This bed guides a dispenser's moving table, 250 N in all, in a room with glue drips; 600 a year. Datum: motor axis on the rail seat, x forward, y right, z up.

- Supports: cross members at x 132 and 352, tops at z −8, M6 at y −55 and 0; a 6 mm dowel at x 352, y −20 is the pivot for squaring.
- Rail: 20 mm wide, y −36, x −3 to 447, M5 every 60 from x 12.
- Motor below: 38.1 pilot, M4 on a 47.14 square. Idler: x 411 ±3, M6-size slot; its 6 mm dowel at x 427.
- Home sensor: M3 at x 453.5 and 472.5, y −14.5.
- Stops: M4 at y −52, x −25.6, −16.6, 460.6 and 469.6.
- Deck panels rest at z 12 around a 103 mm opening centred on y −20.
- End plates: x −32 and 506, M4 at y −67 and 27, z 22.

The carriage passes at z 28; its load centre reaches x 72.

Everything along the bed shares one cross-section, so I extrude it in 6063, saw it to 538 mm and mill only the rail seat and the holes. The floor is 8 mm thick, as the supports require, and gives the threads their length.

Side walls 4 mm thick rise to 26 mm, 2 mm under the carriage. They make the section a trough with a second moment of about 99,000 mm⁴. With 250 N acting 60 mm beyond the rear support, it sags about 0.01 mm. Outer ledges 7 mm wide carry the deck panels, and solid beads at the wall tops take the end-plate screws.

The rail is pushed against a milled shoulder 2 mm high. The M6 holes are 6.6 mm, so the bed can swing about 0.3 mm at the rear support to be squared. Their heads are sunk below the floor. A 9 mm hole takes the sensor's lead down.

The model, in build123d:

```python
"""Y bed."""

import math
from functools import cache
from build123d import *

DECK = 145
NOSE = 66
DECK_STEP = 3
CROSS_Y = (220, 440)
CROSS_TOP = 122
WALL = 8
MOTOR_HOLES = 47.14
MOTOR_PILOT = 38.1
WHEEL_FLANGE = 25
TENSION_RANGE = 6
ANCHOR_X = 16
SENSOR_HOLES = 19
LEAD_HOLE = 9
RAIL_PITCH = 60
RAIL_END = 15
DOWEL = 6
PRESS, SLIP = 0.02, 0.05  # holes for m6 dowels are reamed so much under size in the piece that holds them, and over size in its mate
STOP_PIN = dict(sleeve=10, core=7, high=14, collar=2, head=1.5, thread=6)
STOP_PAD = 10
STOP_THREAD = 11.6
STOP_BLOCK = dict(long=18, screws=9)
STOP_GAP = 1.5  # from the end of the working stroke to its stop
GUIDES = {  # HGR15 with HGH15CA, EGR20 with EGH20CA
    15: dict(high=15, sink=(7.5, 5.3), screw=4, block=(61.4, 34), holes=26, deep=5, under=4.3),
    20: dict(high=15.5, sink=(9.5, 8.5), screw=5, block=(69.1, 42), holes=32, deep=7, under=6),
}
Y_AXIS = dict(span=411, stroke=(72, 372), guide=20, rails=(-36,), rail=(-3, 447), blocks=(-38, 38), nose=75, sensor=463, lane=-14.5,
              shoulder=2, stop=-52, ends=("block", "block"))
BED_END = 604
BED_HALF = 51
BED_TOP = 156
BED_BELT = 20
Y_MOTOR_Y = 572
BED_SEAT = CROSS_TOP + WALL
BED_WALL, BED_LEDGE, BED_PORT = 4, 7, (47, 152)
BED_SCREWS, BED_SCREW_SINK = (-35, BED_BELT), (11.5, 3.5)
BED_DUCT = (Y_AXIS["sensor"], Y_AXIS["lane"] - 20)
PITCH = {3: 0.5, 4: 0.7, 5: 0.8, 6: 1, 8: 1.25}
CLEAR = {3: 3.4, 4: 4.5, 5: 5.5, 6: 6.6, 8: 9}
LEAD_IN = 0.5
REAMER_ROOM = 0.6
DOWN = (0, 0, -1)
SIDES = (-1, 1)
CUT = Mode.SUBTRACT


def both(distance):
    """Two places that lie this far apart, about the middle."""
    return (-distance / 2, distance / 2)


def square(across, along=None):
    return [(x, y) for x in both(across) for y in both(along or across)]


def spot(point, way):
    return Location(Plane(point, z_dir=way))


def on(way, points):
    """Places for features on a face that looks this way."""
    return Locations(*[spot(p, way) for p in points])


def boss(d, z0, z1, mode=Mode.ADD):
    with Locations((0, 0, (z0 + z1) / 2)):
        Cylinder(d / 2, abs(z1 - z0), mode=mode)


def pad(wide, long, radius, z0, z1, mode=Mode.ADD):
    """A rectangle with round corners, from z0 to z1; a slot if the radius is half its width."""
    with BuildSketch(Plane.XY.offset(z0), mode=Mode.PRIVATE) as outline:
        if 2 * radius < min(wide, long):
            RectangleRounded(wide, long, radius)
        else:
            SlotOverall(max(wide, long), min(wide, long), rotation=90 * (long > wide))
    add(Solid.extrude(outline.sketch.face(), (0, 0, z1 - z0)), mode=mode)


def turned(*points, mode=Mode.ADD):
    """A body of revolution about z, from the (diameter, z) corners of its section."""
    section = Face(Wire.make_polygon([(d / 2, 0, z) for d, z in points]))
    add(Solid.revolve(section, 360, Axis.Z), mode=mode)


def drilled(d, depth):
    boss(d, -depth, 0, CUT)


def tapped(size, depth, blind=False, pitch=None):
    drilled(size, depth)
    if blind:
        pitch = pitch or PITCH[size]
        drilled(size - pitch, depth + 2 * pitch)


def seat(d, depth, blind=False, lead=LEAD_IN):
    """A reamed or bored hole with a lead-in chamfer of this length."""
    turned((0, 0), (d + 2 * LEAD_IN, 0), (d, -lead), (d, -depth), (0, -depth), mode=CUT)
    if blind:
        drilled(round(d - 0.2, 1), depth + REAMER_ROOM)


def rail_holes(axis):
    start, end = axis["rail"]
    count = round((end - start - 2 * RAIL_END) / RAIL_PITCH) + 1
    return [start + RAIL_END + k * RAIL_PITCH for k in range(count)]


def stop_places(axis, kind):
    """By the end of the stroke: where a stop of this kind meets the end face of a guide block, beside the rail. x runs on into the stop."""
    reach = GUIDES[axis["guide"]]["block"][0] / 2 + STOP_GAP
    return {end: Pos(axis["stroke"][end] + axis["blocks"][end] + way * reach, axis["stop"], axis["shoulder"]) * Rot(0, 0, 180 * (way < 0))
            for end, way in zip((0, -1), SIDES) if axis["ends"][end] == kind}


def stop_pins(axis):
    return {end: face * Pos(STOP_PIN["sleeve"] / 2, 0) for end, face in stop_places(axis, "pin").items()}


def stop_blocks(axis):
    return {end: face * Pos(STOP_PAD + STOP_BLOCK["long"] / 2, 0) for end, face in stop_places(axis, "block").items()}


def rail_seat(axis):
    with Locations(*[(x, y) for x in rail_holes(axis) for y in axis["rails"]]):
        tapped(GUIDES[axis["guide"]]["screw"], WALL)


def rail_lands(axis, wall, stock):
    """In an extrusion's section: a land from each rail out to the wall, and the stock that is milled off seat and shoulder."""
    for y in axis["rails"]:
        out, edge = math.copysign(1, y), abs(y) + axis["guide"] / 2 - stock
        with Locations((out * (edge + wall) / 2, axis["shoulder"] / 2)):
            Rectangle(wall - edge, axis["shoulder"])
        if stock:
            with Locations((y, 0)):
                Rectangle(axis["guide"], 2 * stock)


def drive_seat(axis):
    """What a wall needs for motor, idler, home sensor and stops."""
    drilled(WHEEL_FLANGE + 3, WALL)
    with on(DOWN, [(0, 0, -WALL)]):
        seat(MOTOR_PILOT + 0.1, 2)
    with Locations(*square(MOTOR_HOLES)):
        tapped(4, WALL)
    for place in stop_pins(axis).values():
        with Locations(place):
            tapped(STOP_PIN["thread"], WALL + axis["shoulder"], blind=True)
    for place in stop_blocks(axis).values():
        with Locations(*[place * Pos(x, 0) for x in both(STOP_BLOCK["screws"])]):
            tapped(4, STOP_THREAD, blind=True)
    with Locations(*[(axis["sensor"] + x, axis["lane"]) for x in both(SENSOR_HOLES)]):
        tapped(3, WALL)
    with Locations((axis["span"], 0)):
        pad(TENSION_RANGE + CLEAR[6], CLEAR[6], CLEAR[6] / 2, -WALL, 0, CUT)
    with on(DOWN, [(axis["span"] + ANCHOR_X, 0, -WALL)]):
        seat(DOWEL - PRESS, WALL)


def bed_section(stock=0):
    """Across: y of the axis' frame. Up: from the rail seat."""
    top, ledge = BED_TOP - BED_SEAT, DECK - DECK_STEP - BED_SEAT
    with BuildSketch() as section:
        with Locations((-BED_BELT, 0)):
            Rectangle(2 * BED_HALF, WALL, align=(Align.CENTER, Align.MAX))
            for side in SIDES:
                with Locations((side * (BED_HALF - BED_WALL / 2), top / 2)):
                    Rectangle(BED_WALL, top)
                with Locations((side * (BED_HALF + BED_LEDGE / 2), ledge - BED_WALL / 2)):
                    Rectangle(BED_LEDGE, BED_WALL)
                with Locations((side * BED_PORT[0], BED_PORT[1] - BED_SEAT)):
                    Rectangle(8, 8)
        rail_lands(Y_AXIS, BED_BELT + BED_HALF - BED_WALL, stock)
    return section.sketch


@cache
def make_y_bed():
    """Turns on a dowel in the front cross member, within the play of its screws, until the table runs square to the dispensing head's sideways travel."""
    ends = {-1: Y_MOTOR_Y - BED_END, 1: Y_MOTOR_Y - NOSE}
    with BuildPart() as piece:
        extrude(Plane.YZ.offset(ends[-1]) * bed_section(), amount=BED_END - NOSE)
        for way, x in ends.items():
            with on((way, 0, 0), [(x, y - BED_BELT, BED_PORT[1] - BED_SEAT) for y in both(2 * BED_PORT[0])]):
                tapped(4, 10, blind=True)
        rail_seat(Y_AXIS)
        drive_seat(Y_AXIS)
        with Locations(*[(Y_MOTOR_Y - y, x - BED_BELT) for y in CROSS_Y for x in BED_SCREWS]):
            drilled(CLEAR[6], WALL)
            boss(BED_SCREW_SINK[0], -BED_SCREW_SINK[1], Y_AXIS["shoulder"], CUT)
        with Locations((Y_MOTOR_Y - CROSS_Y[0], -BED_BELT)):
            seat(DOWEL + SLIP, WALL)
        with Locations(BED_DUCT):
            drilled(LEAD_HOLE, WALL)
    return piece.part


result = make_y_bed()
```
